We need the cap by which a finger works the power switch of a small drone, through its roof. Take the top of the switch's plunger as z = 0, on the button's axis.

The plunger is 3.5 mm round, free over its top 3.5 mm, and travels 0.25 mm down at 1.6 N. It is the only thing that carries the button. The roof has a 10.6 mm hole on the same axis, in a collar whose underside is at z +1.0. From that underside a slot, 1.4 mm wide and 1.1 mm high, runs from the hole toward the nose. The roof's outer face is at z +3.8 on the axis and falls 7.5 degrees toward the tail; the button should lie flush with it and show a power symbol.

The roof comes down over the button at assembly, and must never hold the switch pressed. Dry use, 200,000 a year.

The button rides on the plunger, so it needs a grip there and freedom everywhere else. It is an ABS moulding, hollow, with a 1 mm side wall and a 1.2 mm top.

A central socket with a 3.46 mm bore is pressed 2.2 mm onto the plunger, with 0.04 mm of interference. Its end stops on the plunger's top, which fixes the button's height.

The body is about 10.2 mm across and leaves roughly 0.2 mm a side in the hole. A 12.4 mm flange below the collar keeps the button in if the press fit lets go. It stands 0.35 mm under the collar, so tolerances in the roof don't push the switch down.

The top is cut at 7.5 degrees to match the roof, so the button mustn't turn. A 1.1 mm key in the collar's slot prevents that. The symbol is sunk 0.2 mm.

The part in CadQuery (millimetres):

```python
"""Power button, drawn on its own axis. Z counts up from the ground under the drone, so the plunger's top (the brief's z = 0) is at Z = 45.2. The nose is toward -Y."""

import math
import cadquery as cq

WALL = 1.0
SHELL_WALL = 1.2
RIB = 1.0
DRAFT = 0.75
GRIP = 0.04  # interference of the socket on the plunger
ROOF_ROWS = [(-64, 47.2, 44.7), (-56, 48.5, 44.7), (-42, 50.3, 44.7), (-25, 51.2, 44.7), (-10, 50.5, 44.7), (2, 49.1, 44.7), (26, 45.4, 41.2), (55, 39.9, 35.9)]  # y, crown, top of the side
BUTTON_Y, BUTTON_D, BUTTON_TILT = 2.5, 10.2, 7.5
BUTTON_SEAT = 46.2
BUTTON_FREE = 0.35
BUTTON_FLANGE, BUTTON_SOCKET = BUTTON_SEAT - BUTTON_FREE, 2.2  # the button is a cap, pressed this deep onto the switch's plunger
BOARD_Z = 37.2
BOARD_T = 1.0
SWITCH_H = 7
PLUNGER_D = 3.5


def lean(height, draft=DRAFT):
    return abs(height) * math.tan(math.radians(draft))


def post(d, tip, root):
    """A round boss or core pin of diameter d at its tip, growing toward its root."""
    cone = cq.Solid.makeCone(d / 2, d / 2 + lean(root - tip), abs(root - tip), cq.Vector(0, 0, tip), cq.Vector(0, 0, math.copysign(1, root - tip)))
    return cq.Workplane(obj=cone)


def smooth(rows, at):
    """The columns of rows at a value of their first one, on curves that never overshoot."""
    k = min(max(sum(r[0] <= at for r in rows) - 1, 0), len(rows) - 2)
    step, values = rows[k + 1][0] - rows[k][0], []
    t = (at - rows[k][0]) / step
    for c in range(1, len(rows[0])):
        rates = [(b[c] - a[c]) / (b[0] - a[0]) for a, b in zip(rows, rows[1:])]
        slopes = [rates[0], *(2 * p * q / (p + q) if p * q > 0 else 0 for p, q in zip(rates, rates[1:])), rates[-1]]
        values.append((1 + 2 * t) * (1 - t) ** 2 * rows[k][c] + t * t * (3 - 2 * t) * rows[k + 1][c] + step * t * (1 - t) * ((1 - t) * slopes[k] - t * slopes[k + 1]))
    return values


def switch_top():
    return BOARD_Z + BOARD_T + SWITCH_H


def turned(profile):
    """A round part from its half section of points (radius, z)."""
    return cq.Workplane("XZ").polyline(profile).close().revolve(360, (0, 0), (0, 1))


tilt = math.radians(BUTTON_TILT)
top = cq.Plane(
    origin=(0, 0, smooth(ROOF_ROWS, BUTTON_Y)[0] + 0.05),
    xDir=(1, 0, 0),
    normal=(0, math.sin(tilt), math.cos(tilt)),
)


def above(depth):
    """Everything higher than depth below the button's sloping top."""
    return cq.Workplane(top).workplane(offset=-depth).rect(18, 18).extrude(9 + depth)


flange = cq.Workplane("XY", origin=(0, 0, BUTTON_FLANGE - RIB)).circle(BUTTON_D / 2 + 1.1).extrude(RIB)
# key, toward the nose, where the shell's collar is deepest
key = (
    cq.Workplane("XY", origin=(0, 0, BUTTON_FLANGE - 0.5))
    .box(1.1, BUTTON_D / 2 + 1, 1.5, centered=(True, False, False))
    .translate((0, -BUTTON_D / 2 - 1, 0))
)
button = (
    post(BUTTON_D - 0.1, 52, BUTTON_FLANGE - 0.5)
    .union(flange)
    .union(key)
    .cut(above(0))
    .cut(post(BUTTON_D - 2 * WALL - 0.1, 52, 40).cut(above(SHELL_WALL)))
)

# The socket for the switch's plunger
mouth, bore = switch_top() - BUTTON_SOCKET, PLUNGER_D - GRIP
hollow = turned([(0, mouth), (bore / 2 + 0.3, mouth), (bore / 2, mouth + 0.3), (bore / 2, switch_top()), (bore / 2 - 0.4, switch_top()), (bore / 2 - 0.5, 52), (0, 52)])
button = (
    button
    .union(post(bore + 2 * RIB, mouth, 52).cut(above(SHELL_WALL - 0.3)))
    .cut(hollow.cut(above(SHELL_WALL)))
)

# The power symbol: an open ring and a bar, sunk straight down
gap = 0.9
outer, inner = math.sqrt(2.7**2 - gap**2), math.sqrt(2.3**2 - gap**2)
ring = (
    cq.Workplane(top)
    .moveTo(gap, outer)
    .threePointArc((0, -2.7), (-gap, outer))
    .lineTo(-gap, inner)
    .threePointArc((0, -2.3), (gap, inner))
    .close()
)
bar = cq.Workplane(top).center(0, 0.7).rect(0.45, 3.4)
for symbol in (ring, bar):
    groove = cq.Solid.extrudeLinear(symbol.val(), [], cq.Vector(0, 0, -0.2))
    button = button.cut(cq.Workplane(obj=groove))

result = button
```
